Two upright posts form the frame of a camera mast. Their spacing is fixed by cross members, and the height of these sets the height of the cameras, so it must repeat from robot to robot.

Measure up from the post's lower end, which stands on a plate and is held by an M8 screw coming up on the axis. The cross members' axes are at 85, 503, 712 and 921 mm; each has an M8 thread in its end. A small plate lies on top at 970 mm, with an M8 screw down the axis.

Computers, brackets and gussets bolt to the outer sides, at heights the fitters want to adjust. Shelves with 32 mm square openings are lowered over the posts as the frame is built.

A sideways push on the mast puts 42 N m on each post at its foot. It is used indoors. 200 a year.

The adjustable fixings call for slots, so I start from 30 × 30 slotted profile in 6063-T6 and saw it to 970 mm. It passes the 32 mm openings with 1 mm each side.

The section's second moment is about 37,000 mm⁴. At the foot the push gives 42,000 × 15/37,000 = 17 MPa, a small part of what the alloy bears.

The core hole is tapped M8 at both ends for the screws on the axis.

The cross members don't hang on slot nuts, which could be set anywhere. Each has an 8.4 mm hole through the post, and all four are made in one set-up, so the heights repeat. A 14 mm counterbore takes the screw's head down to the slot's floor, 9 mm deep, so that it clamps the profile's core and not the slot's 2.1 mm lips.

The model, in CadQuery:

```python
"""Mast post."""

import cadquery as cq

LEVEL_PITCH = 418
SHELL_SCREW_Z = 502
DECK_Z = 403
DECK_T = 5
MAST_POST_L = 970
PROFILE, SLOT_W, SLOT_LIP, SLOT_ROOM, SLOT_DEPTH = 30, 8.2, 2.1, 16.5, 9  # 30 x 30 profile, slot 8
FOOT_T = 8
CROSS_HOLE, CROSS_COUNTERBORE = 8.4, 14
TAB_DROP = 14
TAP_DRILL = {3: 2.5, 4: 3.3, 5: 4.2, 6: 5, 8: 6.8}
BLIND = {5: (12, 15), 6: (16, 19), 8: (20, 24)}
DECK_TOP = DECK_Z + DECK_T
FOOT_TOP = DECK_TOP + FOOT_T
TAB_ZS = [SHELL_SCREW_Z + k * LEVEL_PITCH for k in range(3)]
SHELF_ZS = [z + TAB_DROP for z in TAB_ZS]
CROSS_TOPS = sorted([*SHELF_ZS, SHELF_ZS[1] + LEVEL_PITCH / 2])

CROSS_SCREWS = [(z - PROFILE / 2 - FOOT_TOP, 0) for z in CROSS_TOPS]


def make_profile(length):
    face, neck, room = PROFILE / 2, SLOT_W / 2, SLOT_ROOM / 2
    half_slot = [(face + 1, neck), (face - SLOT_LIP, neck), (face - SLOT_LIP, room), (face - SLOT_DEPTH + room - 4, room), (face - SLOT_DEPTH, 4)]
    slot = (
        cq.Workplane("XY")
        .polyline([*half_slot, *[(x, -y) for x, y in half_slot[::-1]]])
        .close()
        .extrude(length)
    )
    profile = cq.Workplane("XY").rect(PROFILE, PROFILE).extrude(length).edges("|Z").fillet(2)
    for k in range(4):
        profile = profile.cut(slot.rotate((0, 0, 0), (0, 0, 1), 90 * k))
    return profile.cut(cq.Workplane("XY").circle(TAP_DRILL[8] / 2).extrude(length))


def make_mast_post():
    post = make_profile(MAST_POST_L)
    for end in ("<Z", ">Z"):
        post = post.faces(end).workplane(origin=(0, 0, 0)).hole(8, BLIND[8][0])
    # these holes set the heights of the cross members, and so of the cameras
    return (
        post.copyWorkplane(cq.Workplane("ZX", origin=(0, PROFILE / 2, 0)))
        .pushPoints(CROSS_SCREWS)
        .cboreHole(CROSS_HOLE, CROSS_COUNTERBORE, SLOT_DEPTH)
    )


result = make_mast_post()
```
